Under the robot's shoulder motor, leads and a spinning rotor share a tight space. We need a cover that keeps them apart, steadies the foot of the arm's cable tube and carries a cable saddle. 300 a year.

Measure down from the motor can's underside, on its axis. The can is 58 mm across, with three M2.5 threads on a 53 mm circle at 60°, 180° and 300°. Rotating screw heads and a fixed encoder board, 44 mm across, reach down 2.5 mm. The encoder's two screw heads, 3.8 mm wide, reach 4.5 mm at radius 19, at 30° and 150°.

The aluminium tube, 13 mm outside and 11 inside, ends 6.1 mm down and turns ±140°. Two cables leave it there toward 45°. Their saddle is centred at radius 12, with M2 screws 5.8 mm to either side. Leads come out at radius 21, 240° (2.4 mm) and radius 18, 120° (2 mm), with plugs already on. A circuit board lies 14.9 mm down; leave 5 mm above it. Expect about 70 °C.

One piece has to be guard, plain bearing and cable bracket, so I turn it from acetal, which slides well on aluminium and insulates.

A 1.5 mm skirt bored to 58.04 mm centres the cover on the can. The floor's inner face lies 3.3 mm down, 0.8 mm clear of the rotating heads. Two 4.5 mm holes let the encoder's screw heads into the 1.6 mm floor.

The tube's foot turns in a 13.15 mm seat. A ledge 0.4 mm below the tube's end catches it without touching it in normal running. Below the ledge, the 11 mm bore flares to 17 mm, so that the cables bend round a cone and not a sharp edge.

The hub round this seat is 32 mm across and ends 8.1 mm down, 6.8 mm above the circuit board. The saddle's two M2 threads go through it, 4.8 mm long.

Both lead slots are 3.2 mm wide and open to the rim, because the plugs wouldn't pass closed holes.

The model, in build123d:

```python
"""Rotor cover. Heights count upward, with the can's underside at z = 24.5; angles run anticlockwise, seen from above."""

import functools
import math
from build123d import *

PITCH = {2: 0.4, 2.5: 0.45, 3: 0.5, 4: 0.7, 5: 0.8, 12: 1}
CLEAR = {2: 2.4, 2.5: 2.9, 3: 3.4, 4: 4.5, 6: 6.6}
HEAD = {2: 3.8, 2.5: 4.5, 3: 5.5, 4: 7}
FLAT_HEAD = 2.24  # ISO 10642 head, in diameters
BREAK = 0.3
PLAY = 0.04


def polar(r, angle, x=0):
    return (x + r * math.cos(math.radians(angle)), r * math.sin(math.radians(angle)))


def ring(d, count, start=0, x=0):
    """A bolt circle."""
    return [polar(d / 2, start + 360 * k / count, x) for k in range(count)]


def both_sides(*spots):
    return [(x, side * y) for x, y in spots for side in (1, -1)]


CAN_LOW = 24.5
CAN_D = 58
CAN_LEAD = polar(21, 240)
LEAD_WAY = 3.2
READER_SCREWS = [polar(19, 30), polar(19, 150)]
READER_LEAD = polar(18, 120)
TUBE_D = 13
TUBE_BORE = 11
COVER_D, COVER_LOW, COVER_FLOOR, COVER_ROOM_D, COVER_SKIRT, COVER_SCREWS = 61, 19.6, 21.2, 46, 1.5, ring(53, 3, 60)
STEADY_D, STEADY_LOW, STEADY_LEDGE, STEADY_PLAY = 32, 16.4, 18, 0.15  # the cover's hub, in which the tube's foot turns
STEADY_MOUTH = (17, 17.6)  # a cone, round which the arm's cables leave the tube
FOOT_SADDLE_R, FOOT_SADDLE_SCREWS, CABLE_EXIT = 12, both_sides((0, 5.8)), 45  # under the rotor cover's hub, and the way that the cables leave it
DOWN = (Align.CENTER, Align.CENTER, Align.MAX)


def level(z):
    return Plane.XY.offset(z)


def under(z, spots):
    """Places on a face that looks down."""
    return [Pos(x, y, z) * Rot(180, 0, 0) for x, y in spots]


def bored(places, d, depth, lead_in=0):
    with Locations(*places):
        Cylinder(d / 2, depth, align=DOWN, mode=Mode.SUBTRACT)
        if lead_in:
            Cone(d / 2, d / 2 + lead_in, lead_in, align=DOWN, mode=Mode.SUBTRACT)


def tapped(places, m, depth, through=False):
    """A thread at its major diameter; a blind one is drilled three pitches further."""
    bored(places, m, depth)
    if not through:
        bored(places, m - PITCH[m], depth + 3 * PITCH[m])


def countersunk(places, m, depth):
    bored(places, CLEAR[m], depth, lead_in=(FLAT_HEAD * m - CLEAR[m]) / 2)


def half_section(*corners, broken=BREAK):
    """The half section of a turned piece from (diameter, z) corners, its outside corners chamfered."""
    points = [Vector(d / 2, z) for d, z in corners]
    triples = list(zip(points[-1:] + points, points, points[1:] + points[:1]))
    sense = sum(a.cross(b).Z for a, b, _ in triples)
    outside = [b for a, b, c in triples if b.X > 0 and (b - a).cross(c - b).Z * sense > 0 and min((b - a).length, (c - b).length) > 2 * broken]
    with BuildSketch(Plane.XZ) as section:
        Polygon(*(points if sense > 0 else points[::-1]), align=None)
        if broken:
            chamfer([v for v in section.vertices() if any((Vector(v) - b).length < 0.001 for b in outside)], broken)
    return section.sketch


FOOT_SADDLE = Rot(0, 0, CABLE_EXIT) * Pos(FOOT_SADDLE_R, 0, STEADY_LOW) * Rot(180, 0, 0)
FOOT_SADDLE_THREADS = [tuple((FOOT_SADDLE * Pos(spot)).position)[:2] for spot in FOOT_SADDLE_SCREWS]


@functools.cache
def make_rotor_cover():  # keeps the leads off the rotor, steadies the cable tube's foot, and carries the foot saddle
    seat, pilot, top = TUBE_D + STEADY_PLAY, CAN_D + PLAY, CAN_LOW + COVER_SKIRT
    with BuildPart() as cover:
        revolve(half_section((STEADY_MOUTH[0], STEADY_LOW), (STEADY_D, STEADY_LOW), (STEADY_D, COVER_LOW), (COVER_D, COVER_LOW), (COVER_D, top), (pilot, top),
                             (pilot, CAN_LOW), (COVER_ROOM_D, CAN_LOW), (COVER_ROOM_D, COVER_FLOOR), (seat, COVER_FLOOR), (seat, STEADY_LEDGE),
                             (TUBE_BORE, STEADY_LEDGE), (TUBE_BORE, STEADY_MOUTH[1]), broken=0.4), Axis.Z)
        tapped(under(STEADY_LOW, FOOT_SADDLE_THREADS), 2, COVER_FLOOR - STEADY_LOW, through=True)
        countersunk(under(COVER_LOW, COVER_SCREWS), 2.5, CAN_LOW - COVER_LOW)
        bored(under(COVER_LOW, READER_SCREWS), HEAD[2] + 0.7, COVER_FLOOR - COVER_LOW)
        with BuildSketch(level(COVER_LOW)):  # open to the rim, so that the leads go in with their plugs on
            for lead in (CAN_LEAD, READER_LEAD):
                SlotCenterPoint([1.5 * v for v in lead], lead, LEAD_WAY)
        extrude(amount=top - COVER_LOW, mode=Mode.SUBTRACT)
    return cover.part


result = make_rotor_cover()
```
